Design the body that holds a servo motor's stator, bearings and connector in line. It rides on a moving head, is sealed to IP65 and wiped with mild cleaner. Z runs rearward from the mounting face; angles counter-clockwise from behind, connector at 90°.
- Front shield: 48.08 mm, Z 0–14.
- Stator: 48.08 mm, Z 22.5–52.6, stopped behind on its rim outside 46 mm.
- Bearing carrier: 37.99 mm spigot, Z 68.5–71.5; 51 mm flange to Z 82; both cut away outside radius 14.5 mm from 38° to 142°, for plugs, earth screw and boss; M3 at radius 22.5, at 20°, 160°, 225°, 315°; 3 mm dowel at 202°. Earth screw M3 at 51°.
- Plugs to Z 72: radius 19.3, 90° and 126°, 14 and 6 mm wide.
- Connector boss: M22 x 1, Z 83, 39 mm collar over a 28 x 1.5 O-ring.
- Cover at Z 103: 53.94 mm spigot; M3 at radius 31.5, diagonals.

Bearings bring 601 N in front, 131 N behind. Room: 65 mm square. 400 a year.

A moving head wants low mass, and 400 a year do not pay for a casting die. So the body is aluminium 6061-T6, turned from tube, milled and nickel-plated against the cleaner.

The 48 mm bore takes shield and stator with 0.08 mm of shrink, and a 46.2 mm shoulder at Z 52.6 stops the stack. A web from Z 64.5 to 71.5 has the 38 mm bore for the carrier. All these seats are turned in one chucking, which keeps the bearings in line. A curved window in the web lets the plugs through.

Four flats, 58 mm across, cut a 60 mm front body. There the flat is only 15 mm wide, too narrow for the boss's O-ring groove of 31.6 mm. A cone therefore widens the rear to 72 mm, where the flat is 43 mm wide. The corners also leave 3 mm of metal on each side of the cover screws. Inside, a flat pad keeps 6 mm of depth for the boss thread.

CAD program (build123d, mm):

```python
"""Housing."""

from math import cos, radians, sin
from build123d import *

BREAK = 0.2
EDGE = 0.3
LEAD = 0.5
RAMP = 1.0  # length of an O-ring's lead-in
M3 = 3
M3_DRILL = 2.5
CORD, GLAND_W, GLAND_DEPTH = 1.5, 2.1, 1.15  # O-rings, squeezed by 23%
BOSS_RING = 28
SHEET = 0.35
SHEETS = 86
STACK = SHEET * SHEETS
STACK_Z = 22.5
STACK_END = STACK_Z + STACK
STATOR_D = 48
FLATS, FRONT_D, REAR_D = 58, 60, 72
CONE_FROM, CONE_TO, LENGTH = 52, 68, 103
SHOULDER_D, SHOULDER_L, RELIEF_D, UNDERCUT = 46.2, 2, 54, 1  # behind the stack
WEB_Z, WEB_END, WEB_BORE = 64.5, 71.5, 38
ROOM_D, PAD_Y, PAD_R, MOUTH_D, MOUTH_L = 53.6, 23, 6.5, 54, 5  # wiring room, with a pad for the boss
WINDOW_R, WINDOW_W, WINDOW_ANGLES = 17.5, 10.8, (74, 128)
SCREW_R, CARRIER_ANGLES, EARTH_ANGLE = 22.5, (20, 160, 225, 315), 51
DOWEL_D, DOWEL_L, DOWEL_IN, DOWEL_ANGLE = 3, 8, 4.5, 202  # ISO 2338
DOWEL_HOLES = DOWEL_IN + LEAD, DOWEL_L - DOWEL_IN + LEAD  # blind in web and carrier, so that it cannot walk out
SHIELD_L = 14
COVER_SCREW_R, COVER_THREAD, COVER_DRILL_DEPTH = 31.5, 7, 9
BOSS_Z = 83
PORT_THREAD = 22


def polar(radius, angle, across=0):
    a = radians(angle)
    return radius * cos(a) - across * sin(a), radius * sin(a) + across * cos(a)


def half_section(outline):
    with BuildSketch(Plane.XZ) as section:
        with BuildLine():
            Polyline(*[(d / 2, z) for d, z in outline], close=True)
        make_face()
    return section.sketch


def band(inner, outer, z, width):
    """The half section of a plain ring or groove."""
    return half_section([(inner, z), (outer, z), (outer, z + width), (inner, z + width)])


RELIEFS = [(SHIELD_L, STACK_Z - RAMP), (STACK_END + SHOULDER_L, WEB_Z)]  # round both coil heads
STATOR_LEAD_IN = [(STATOR_D + 2 * LEAD, STACK_Z - RAMP), (STATOR_D - 2 * BREAK, STACK_Z - RAMP + LEAD + BREAK)]
HOUSING_OUTSIDE = [(FRONT_D - 2 * EDGE, 0), (FRONT_D, EDGE), (FRONT_D, CONE_FROM), (REAR_D, CONE_TO), (REAR_D, LENGTH - EDGE), (REAR_D - 2 * EDGE, LENGTH)]
HOUSING_FRONT_BORE = [(STATOR_D + 2 * EDGE, 0), (STATOR_D, RAMP), (STATOR_D, STACK_END), (SHOULDER_D, STACK_END), (SHOULDER_D, WEB_Z), (WEB_BORE, WEB_Z)]
HOUSING_REAR_BORE = [(MOUTH_D + 2 * EDGE, LENGTH), (MOUTH_D, LENGTH - RAMP), (MOUTH_D, LENGTH - MOUTH_L), (2 * PAD_Y - 1, LENGTH - MOUTH_L),
                     (2 * PAD_Y - 1, WEB_END), (WEB_BORE + 2 * LEAD, WEB_END), (WEB_BORE, WEB_END - LEAD)]


def wiring_room():
    with BuildSketch() as room:
        Circle(ROOM_D / 2)
        with Locations((0, PAD_Y)):
            Rectangle(ROOM_D, ROOM_D, align=(Align.CENTER, Align.MIN), mode=Mode.SUBTRACT)
        fillet(room.vertices().group_by(Axis.Y)[-1], PAD_R)
    return room.sketch


def arc_slot(radius, width, start, end):
    with BuildSketch() as slot:
        with BuildLine(mode=Mode.PRIVATE):
            middle = CenterArc((0, 0), radius, start, end - start)
        SlotArc(middle, width)
    return slot.sketch


with BuildPart() as housing:
    revolve(half_section(HOUSING_OUTSIDE + HOUSING_REAR_BORE + HOUSING_FRONT_BORE[::-1]), Axis.Z)
    with BuildSketch():
        Rectangle(FLATS, FLATS)
    extrude(amount=LENGTH, mode=Mode.INTERSECT)
    revolve(band(WEB_BORE, STATOR_D + 2 * EDGE, STACK_END - UNDERCUT, UNDERCUT), Axis.Z, mode=Mode.SUBTRACT)
    for start, end in RELIEFS:
        revolve(band(WEB_BORE, RELIEF_D, start, end - start), Axis.Z, mode=Mode.SUBTRACT)
    revolve(half_section([*STATOR_LEAD_IN, (WEB_BORE, STACK_Z - RAMP)]), Axis.Z, mode=Mode.SUBTRACT)
    extrude(Plane.XY.offset(WEB_END) * wiring_room(), LENGTH - WEB_END, mode=Mode.SUBTRACT)
    extrude(Plane.XY.offset(WEB_Z) * arc_slot(WINDOW_R, WINDOW_W, *WINDOW_ANGLES), WEB_END - WEB_Z, dir=(0, 0, 1), mode=Mode.SUBTRACT)
    with BuildSketch(Plane.XY.offset(WEB_Z)):
        with Locations(*[polar(SCREW_R, a) for a in (*CARRIER_ANGLES, EARTH_ANGLE)]):
            Circle(M3 / 2)
    extrude(amount=WEB_END - WEB_Z, mode=Mode.SUBTRACT)
    with Locations((*polar(SCREW_R, DOWEL_ANGLE), WEB_END)):
        Hole(DOWEL_D / 2, DOWEL_HOLES[0])
    with Locations((0, 0, LENGTH)), PolarLocations(COVER_SCREW_R, 4, 45):
        CounterBoreHole(M3_DRILL / 2, M3 / 2, COVER_THREAD, COVER_DRILL_DEPTH)
    top_flat = Plane((0, FLATS / 2, BOSS_Z), z_dir=(0, 1, 0))
    with BuildSketch(top_flat):
        Circle(PORT_THREAD / 2)
    extrude(amount=PAD_Y - FLATS / 2 - 1, mode=Mode.SUBTRACT)
    with BuildSketch(top_flat):
        Circle((BOSS_RING + CORD + GLAND_W) / 2)
        Circle((BOSS_RING + CORD - GLAND_W) / 2, mode=Mode.SUBTRACT)
    extrude(amount=-GLAND_DEPTH, mode=Mode.SUBTRACT)

result = housing.part
```
